- Front cover of a window cleaning robot, carrying its handle; outdoors, 60,000 yearly.
- Datum: robot's centre on the free face of the pad that wipes the glass; x across, y along handle, z outward. Outer face z 62.
- Side frame: 216 square, corners R11, wall 2.2; edge at z 55, dipping to 48 within y ±65, level again at ±82.
- Chassis towers: (±97, ±70), (±23, ±97), z 47; 2.9 screws from below.
- Handle blocks: 4.5 bosses reaching z 61.2 at (±7.5, ±58.2), (±10.8, ±75); 2.2 screws. Pull 85 N. The strap's ends rest on the cover at y 56.2, z 65.8; y -56.2, z 66.2; y -62, z 65.75.
- Rope pin: 5 mm, (-41, -97), end z 59. A fall pulls 300 N toward -y, up to 250 N of it on the cover when the rope slides to that end. Rope and cord leave past the lower edge near x -57, from a niche in the side frame: x -71 to -31, y -80 and below, top z 55.
- Button stem: 3.5 mm, (0, 68); switch board 46x22 behind, z 52.4, with lamps at x ±5.9. The button's bar, 19 long, has its underside at z 65 and travels 0.55. Leads to hold: (38, 27), (-18, 44), z 57.
- Dark window: 36x18x1, (-68, 68.5). Speaker: 28 mm, (64.5, 69.5).
- Hold down: battery foam 12x80, x 87.5, z 48.8; nozzles, y ±105, z 54.

One piece must close the case, carry the handle and locate a dozen small things, so I mould it in ABS. The face is 2.5 mm thick because the handle pulls on it; the skirt is 2.2 mm with 1 degree of draft and follows the frame's dipping edge.

Short ribs reach inside the side frame with about 0.2 mm of play and centre the cover, so the screws needn't. Eight 6 mm bosses run down to the towers, with 2.3 mm pilot holes cored on toward the face to limit sink marks.

Sockets 0.8 mm deep take the handle's bosses, to keep the strap's sideways pull off the screws. The bosses have 0.3 mm of play in them. In the usual 2.5 mm holes the screws would have the same 0.3 mm and might take the pull first, so their holes are 2.8 mm wide and leave them 0.6 mm. The rope pin's seat is tied by three ribs to the walls around it, since up to 250 N acts at its end. A notch 22 x 6 mm lets rope and cord bend away.

The dark window lies in a 1 mm recess, seven slots let the sound out, and ribs press on the battery's foam and keep the nozzles from rising, which saves clips.

The model, in build123d:

```python
"""Cover."""

import math
from build123d import *

SHELL, WALL, THIN, RIB = 2.2, 2, 1.6, 1.2  # walls of shell, chassis, small mouldings and ribs
DRAFT, FINE_DRAFT = 1, 0.5  # degrees
SHUT_OFF = 3  # lean of the edges at which the mould's halves shut on each other
LEAD_IN = 0.3  # chamfer at the mouth of a seat
PILOT = {2.2: 1.75, 2.6: 2.05, 2.9: 2.3}  # holes for thread-forming screws
CLEAR = {2.2: 2.5, 2.6: 2.9, 2.9: 3.2, 3: 3.4}
BOSS = {2.2: 4.5, 2.6: 5.4, 2.9: 6}
SIDE, DEPTH, CORNER_R, EDGE_CHAMFER = 216, 62, 11, 3.5
HALF = SIDE / 2
CORNER = HALF - CORNER_R  # centre of every corner radius
COVER_T = 2.5  # the cover's face carries the handle
CEILING = DEPTH - COVER_T
SEAM_Z, DIP_Z, DIP_FLAT, DIP_END = 55, 48, 65, 82  # the cover's skirt dips along both sides
OVAL, OVAL_R, OVAL_LINE = (74, 162), 25, 0.8
WINDOW_AT, WINDOW, WINDOW_R, WINDOW_T, WINDOW_BEVEL = (-68, 68.5), (36, 18), 3.5, 1, 0.6
SOUND_AT, SOUND_SLOT, SOUND_PITCH, SOUND_STAGGER, SOUND_ROWS = (64.5, 69.5), (8, 1.5), 9.3, 11.4, 4.4
NOTCH_X, NOTCH, NOTCH_R = -57, (22, 6), 1  # cord and rope bend away through the cover's lower edge
NICHE_X, NICHE_W, NICHE_Y, NICHE_R = -51, 40, -80, 5  # holds an angled plug, 21 long, inside the outline, with 14 for a finger on two sides of its nut
ROPE_AT, ROPE_D, ROPE_L, ROPE_Z = (-41, -97), 5, 40, 19  # the rope's pin, seated in chassis and cover, with 7 free all round
ROPE_BOSS_Z = 53  # in the cover
ROPE_STAYS = [(ROPE_AT[0], NICHE_Y + 1), (NICHE_X + NICHE_W / 2 + 1, ROPE_AT[1])]  # ribs from both seats to the niche's walls
CASE_SCREWS = [(sx * x, sy * y) for x, y in ((97, 70), (23, 97)) for sx in (1, -1) for sy in (1, -1)]
TOWER_Z = 47  # where chassis towers and cover bosses meet
COVER_RIB_X, COVER_RIB_Y, COVER_RIB_H = 27, 51, 1.2
SIDE_RIB_Y, END_RIB_X, NOZZLE_RIB_X, BATTERY_RIB_PITCH, FORK_PITCH = 12, 78, 13.6, 30, 3.6  # inside the cover
STRAP_RESTS = [(56.2, 65.8), (-56.2, 66.2), (-62, 65.75)]  # ribs on the cover under the strap's ends: y and top
EYE_X, EYE_Y = 7.5, 58.2
BLOCK_SCREWS = [(s * x, y) for x, y in ((EYE_X, EYE_Y), (10.8, 75)) for s in (1, -1)]
BLOCK_SEAT_Z, BLOCK_SCREW_Z = DEPTH - 0.8, CEILING - 0.2
BUTTON_Y = 68
BUTTON_Z = 66.2
STEM_D = 3.5
BAR = (19, 4, 1.2)
BUTTON_PLAY, SWITCH_TRAVEL, OVERLOAD = 0.3, 0.25, 0.35  # before the stem meets the switch, the switch's own, and on to the pegs
BUTTON_TRAVEL = BUTTON_PLAY + SWITCH_TRAVEL
DECK_Z = 15
DECK_TOP = DECK_Z + WALL
WATER_Z = 43
NOZZLE_FLANGE = (30, 22)
BOARD_T = 1.6
KEY_BOARD_Z = 52.4
KEY_SCREWS = [(18.5, 6.5), (-18.5, -6.5)]
KEY_LAMP_X = 5.9
BATTERY, BATTERY_X, BATTERY_PAD = (15, 104, 29), 87.5, 1.4  # four 14500 cells; its foam pads as squeezed
BATTERY_FOAM = (12, 80, 2)  # outline of those pads
BATTERY_Z = DECK_TOP + BATTERY_PAD
SPEAKER_Z = CEILING - 1
LEAD_Z = 57
LANES = {"corner 1": 22, "speaker": 27, "button": -32, "top nozzle": -37, "corner 4": -80, "bottom nozzle": -86}
LOOP_Y = 44
LEAD_FORKS = [(38, LANES["speaker"]), (-18, LOOP_Y)]  # in the cover
SPEAKER_D = 28  # outside diameter


def lean(height, draft=DRAFT):
    return abs(height) * math.tan(math.radians(draft))


def polar(r, degrees, about=(0, 0)):
    return Vector(about) + Vector(r, 0).rotate(Axis.Z, degrees)


def rounded(w, h, r, at=(0, 0)):
    with BuildSketch() as outline:
        with Locations(at):
            RectangleRounded(w, h, r)
    return outline.sketch


def disc(d, bore=0):
    with BuildSketch() as outline:
        Circle(d / 2)
        if bore:
            Circle(bore / 2, mode=Mode.SUBTRACT)
    return outline.sketch


def square(half):
    """The robot's outline at that half width; all its corners share their centres."""
    return rounded(2 * half, 2 * half, half - CORNER)


def belted(*circles):
    """The outline that a taut band takes round circles (centre, radius), given anticlockwise."""
    circles = [(Vector(at), r) for at, r in circles]
    pairs = list(zip(circles, circles[1:] + circles[:1]))
    ways = [math.degrees(math.atan2((b - a).Y, (b - a).X) - math.acos((ra - rb) / (b - a).length)) for (a, ra), (b, rb) in pairs]
    with BuildSketch() as outline:
        with BuildLine():
            for ((a, ra), (b, rb)), before, way in zip(pairs, ways[-1:] + ways, ways):
                CenterArc(a, ra, before, (way - before) % 360)
                Line(polar(ra, way, a), polar(rb, way, b))
        make_face()
    return outline.sketch


def drafted(outline, z0, z1, draft=DRAFT, mode=Mode.ADD):
    """Extrudes an outline from z0 to z1; it narrows on the way by the draft."""
    body = extrude(outline, amount=abs(z1 - z0), dir=(0, 0, 1), taper=draft, mode=Mode.PRIVATE)
    add(Pos(0, 0, z0) * (body if z1 > z0 else body.mirror(Plane.XY)), mode=mode)


def slab(outline, z0, z1, mode=Mode.ADD):
    drafted(outline, z0, z1, 0, mode)


def peg(d, z0, z1, draft=FINE_DRAFT, mode=Mode.ADD):
    """A round peg from z0 to its free end at z1, where it is d across; taken away, a cored hole."""
    radii = [d / 2 + lean(z1 - z0, draft), d / 2]
    with Locations((0, 0, (z0 + z1) / 2)):
        if draft:
            Cone(*(radii if z1 > z0 else radii[::-1]), abs(z1 - z0), mode=mode)
        else:
            Cylinder(d / 2, abs(z1 - z0), mode=mode)


def hole(d, z0, z1, lead=0.0):
    """A plain hole from its mouth at z0, with a lead-in chamfer."""
    peg(d, z0, z1, 0, Mode.SUBTRACT)
    if lead:
        peg(d, z0, z0 + math.copysign(lead, z1 - z0), 45, Mode.SUBTRACT)


def ring(outside, inside, z0, z1):
    slab(disc(outside, inside), z0, z1)


def rib(a, b, z0, z1, thick=RIB):
    """A rib from a to b that stands on z0 and is that thick at its top, z1."""
    r = thick / 2 + lean(z1 - z0, FINE_DRAFT)
    drafted(belted((a, r), (b, r)), z0, z1, FINE_DRAFT)


def both_ends():
    return PolarLocations(0, 2)


def niche(grow):
    """Plan of the niche for plug and rope; it runs on past the robot's lower edge."""
    return rounded(NICHE_W + 2 * grow, 2 * (HALF + NICHE_Y + grow), NICHE_R + grow, (NICHE_X, -HALF))


def under_seam(drop=0.0, inside=0.0):
    """All that lies behind the seam between cover and side frame, less a square of half the width inside."""
    top, dip, far = SEAM_Z - drop, DIP_Z - drop, SIDE
    with BuildPart() as below:
        with BuildSketch(Plane.YZ):
            Polygon((-far, -far), (far, -far), (far, top), (DIP_END, top), (DIP_FLAT, dip), (-DIP_FLAT, dip), (-DIP_END, top), (-far, top), align=None)
        extrude(amount=far, both=True)
        if inside:
            drafted(square(inside), DEPTH, DIP_Z - 6, FINE_DRAFT, Mode.SUBTRACT)
    return below.part


def cord_notch():
    return rounded(NOTCH[0], 2 * NOTCH[1], NOTCH_R, (NOTCH_X, -HALF))


skirt = HALF + lean(SEAM_Z - DIP_Z)
with BuildPart() as cover:
    drafted(square(skirt), DIP_Z, DEPTH)
    chamfer(cover.edges().group_by(Axis.Z)[-1], EDGE_CHAMFER)
    fillet(cover.edges().filter_by(lambda e: e.bounding_box().min.Z > SEAM_Z and e.bounding_box().size.Z < 0.01), 2)
    with BuildPart(mode=Mode.SUBTRACT) as room:
        drafted(square(skirt - SHELL), DIP_Z, CEILING)
        chamfer(room.edges().group_by(Axis.Z)[-1], EDGE_CHAMFER - 1.2)
    # ribs that centre the skirt on the side frame and hold the nozzles down
    with BuildPart():
        with both_ends():
            for y in (-SIDE_RIB_Y, SIDE_RIB_Y):
                rib((HALF - 4.8, y), (HALF - 1.8, y), CEILING, DIP_Z - 3)
            for x in (-NOZZLE_RIB_X, NOZZLE_RIB_X):
                rib((x, HALF - 7), (x, HALF - 1.8), CEILING, WATER_Z + NOZZLE_FLANGE[1] / 2 + 0.2)
            rib((END_RIB_X, HALF - 6), (END_RIB_X, HALF - 1.8), CEILING, SEAM_Z - 3)
        # the head of the niche's wall, and the stays of the rope pin's seat
        with BuildPart():
            drafted(niche(WALL - 0.4), CEILING, SEAM_Z)
            drafted(niche(0), SEAM_Z, CEILING, mode=Mode.SUBTRACT)
            for end in (*ROPE_STAYS, (ROPE_AT[0], 2 - HALF)):
                rib(ROPE_AT, end, CEILING, SEAM_Z + 0.5)
        drafted(square(HALF - 3.5), CEILING, DIP_Z - 4, -35, Mode.INTERSECT)
        slab(square(HALF - 1.2), CEILING, DIP_Z - 4, Mode.INTERSECT)
    add(under_seam(inside=HALF - SHELL - 0.2), mode=Mode.SUBTRACT)
    drafted(cord_notch(), DEPTH, SEAM_Z, SHUT_OFF, Mode.SUBTRACT)
    # stiffening ribs, and those that press on the battery
    with both_ends():
        rib((COVER_RIB_X, -CORNER), (COVER_RIB_X, CORNER), CEILING, CEILING - COVER_RIB_H)
        rib((-CORNER, COVER_RIB_Y), (CORNER, COVER_RIB_Y), CEILING, CEILING - COVER_RIB_H)
    pad_top = BATTERY_Z + BATTERY[2] + BATTERY_PAD
    with Locations((BATTERY_X, 0)):
        rib((0, 4 - BATTERY_FOAM[1] / 2), (0, BATTERY_FOAM[1] / 2 - 4), CEILING, pad_top)
        with GridLocations(0, BATTERY_RIB_PITCH, 1, 3):
            rib((-BATTERY_FOAM[0] / 2, 0), (BATTERY_FOAM[0] / 2, 0), CEILING, pad_top)
    with Locations(ROPE_AT):
        peg(ROPE_D + 2 * THIN, CEILING, ROPE_BOSS_Z, DRAFT)
        hole(ROPE_D + 0.1, ROPE_BOSS_Z, ROPE_Z + ROPE_L + 0.3, 2 * LEAD_IN)
    # forks that hold the leads
    with Locations(*LEAD_FORKS), GridLocations(0, FORK_PITCH, 1, 2):
        rib((-2, 0), (2, 0), CEILING, LEAD_Z - 2)
    with Locations(*CASE_SCREWS):
        peg(BOSS[2.9], CEILING, TOWER_Z)
        hole(PILOT[2.9], TOWER_Z, TOWER_Z + 8.2, LEAD_IN)
        peg(2, TOWER_Z + 8, CEILING - 0.5, DRAFT, Mode.SUBTRACT)
    # seats of the handle blocks and the button
    with both_ends(), Locations(*BLOCK_SCREWS):
        peg(BOSS[2.2] + 2.5, CEILING, BLOCK_SCREW_Z, 0)
        hole(BOSS[2.2] + 0.3, DEPTH, BLOCK_SEAT_Z)
        hole(CLEAR[2.2] + 0.3, BLOCK_SEAT_Z, BLOCK_SCREW_Z)  # wider, so that the bosses meet their sockets before the screws touch
    for y, top in STRAP_RESTS:
        rib((-EYE_X / 2, y), (EYE_X / 2, y), DEPTH, top)
    with Locations((0, BUTTON_Y)):
        hole(STEM_D + 0.5, DEPTH, CEILING, LEAD_IN)
        with GridLocations(2 * KEY_LAMP_X, 0, 2, 1):
            hole(3, DEPTH, CEILING)
        with GridLocations(BAR[0] - 2, 0, 2, 1):  # pegs that take a hard push off the switch
            peg(2, DEPTH, BUTTON_Z - BAR[2] - BUTTON_TRAVEL - OVERLOAD)
        with Locations(*KEY_SCREWS):
            peg(BOSS[2.2], CEILING, KEY_BOARD_Z + BOARD_T)
            hole(PILOT[2.2], KEY_BOARD_Z + BOARD_T, CEILING, LEAD_IN)
    with BuildSketch() as line:
        RectangleRounded(*OVAL, OVAL_R)
        RectangleRounded(*(v - 2 * OVAL_LINE for v in OVAL), OVAL_R - OVAL_LINE, mode=Mode.SUBTRACT)
    slab(line.sketch, DEPTH, DEPTH - 0.6, Mode.SUBTRACT)
    with Locations(WINDOW_AT):
        slab(rounded(WINDOW[0] + 0.4, WINDOW[1] + 0.4, WINDOW_R + 0.2), DEPTH, DEPTH - WINDOW_T, Mode.SUBTRACT)
        bevel = 0.2 + WINDOW_BEVEL
        drafted(rounded(WINDOW[0] + 2 * bevel, WINDOW[1] + 2 * bevel, WINDOW_R + bevel), DEPTH, DEPTH - WINDOW_BEVEL, 45, Mode.SUBTRACT)
        slab(rounded(WINDOW[0] - 5, WINDOW[1] - 5, WINDOW_R - 2), DEPTH, CEILING, Mode.SUBTRACT)
    with BuildSketch() as slots:
        with GridLocations(SOUND_PITCH, 0, 3, 1):
            SlotOverall(*SOUND_SLOT)
        with GridLocations(SOUND_STAGGER, 2 * SOUND_ROWS, 2, 2):
            SlotOverall(*SOUND_SLOT)
    with Locations(SOUND_AT):
        ring(SPEAKER_D + 2.8, SPEAKER_D + 0.3, CEILING, SPEAKER_Z - 2)
        ring(SPEAKER_D + 2, SPEAKER_D - 3, CEILING, SPEAKER_Z)
        slab(slots.sketch, DEPTH, SPEAKER_Z, Mode.SUBTRACT)

result = cover.part
```
